- The fixed half of a small outrunner motor: holds two bearings and the stator, and bolts to an arm.
- Datum: the arm's seating face and the motor axis.
- Bearings: 3 x 7 x 3 mm, one flush with the seating face, the other with its top at 10.5 mm. Outer rings are held; the shaft slides through.
- Stator: bore 8.6 mm, from 6.5 to 10.5 mm up. Its coils reach down to 5 mm.
- A rotating ring, 26 mm outside, ends 4 mm above the face. Magnets clear the stator by 0.2 mm.
- M2 screws rise 3 mm past the face, 16 mm apart on one diagonal and 12 mm on the other.
- Three 1.4 mm leads leave side by side between two screws. Cooling air must enter at this end; the arm covers the seating face.
- Upward thrust of 4.5 N arrives through the lower bearing; torque to 0.05 N m.
- 12,000 a year.

With 0.2 mm between magnet and stator, the two bearing seats decide this piece. I turn it from 6061 bar and hold the seats to 0.02 mm in position. They are bored to 6.99 mm for a light press. Between them a 6 mm bore leaves a step at each end, so thrust pushes the lower bearing against metal and not out of its seat.

Outside, the tube is 8.56 mm, which leaves room for adhesive in the stator's bore. Its wall round the upper bearing is still 0.78 mm. A 9.6 mm step sets the stator's height.

The flange is 26 mm across and 3 mm thick, so it uses all the thread that the screws offer, and it stays 1 mm below the turning ring. Four milled notches, 6.5 mm wide, let air in between the screws. The leads, about 5 mm wide together, leave through one of them.

CAD program (CadQuery, mm):

```python
"""Motor base. Flange with four air notches, and the tube for both bearings and the stator."""

import math
import cadquery as cq

M2 = 2
MOTOR_HOLES = [(r * math.cos(math.radians(a)), r * math.sin(math.radians(a))) for r, a in ((8, 45), (6, 135), (8, 225), (6, 315))]  # the 12 x 16 M2 motor cross: M3 heads have no room between the arm's side walls, under the motor
BELL_D = 26
BASE_T, BASE_NOTCH_W, BASE_NOTCH_R, STEP_D, STEP_BORE = 3, 6.5, 7.5, 9.6, 6
STATOR_H = 4
STATOR_Z = 6.5
STATOR_BORE = 8.6
TUBE_D, TUBE_TOP = STATOR_BORE - 0.04, STATOR_Z + STATOR_H
BEARING_W = 3
BEARING_SEAT = 6.99  # 7 N7
EDGE = 0.3


def base_section():
    """Half section of the motor base, from the lower bearing seat round to the upper."""
    r, seat, tube = BELL_D / 2, BEARING_SEAT / 2, TUBE_D / 2
    return [
        (STEP_BORE / 2, BEARING_W), (seat, BEARING_W), (seat, EDGE), (seat + EDGE, 0), (r - EDGE, 0), (r, EDGE), (r, BASE_T - 1), (r - 1, BASE_T),
        (STEP_D / 2, BASE_T), (STEP_D / 2, STATOR_Z), (tube, STATOR_Z), (tube, TUBE_TOP - 0.2), (tube - 0.2, TUBE_TOP),
        (seat + 0.2, TUBE_TOP), (seat, TUBE_TOP - 0.2), (seat, TUBE_TOP - BEARING_W), (STEP_BORE / 2, TUBE_TOP - BEARING_W),
    ]


notches = (
    cq.Workplane("XY")
    .polarArray(BASE_NOTCH_R + BASE_NOTCH_W, 0, 360, 4)
    .slot2D(2 * BASE_NOTCH_W, BASE_NOTCH_W)
    .extrude(BASE_T)
)
holes = cq.Workplane("XY").pushPoints(MOTOR_HOLES).circle(M2 / 2).extrude(BASE_T)

base = (
    cq.Workplane("XZ")
    .polyline(base_section())
    .close()
    .revolve(360, (0, 0, 0), (0, 1, 0))
    .cut(notches)
    .cut(holes)
)

result = base
```
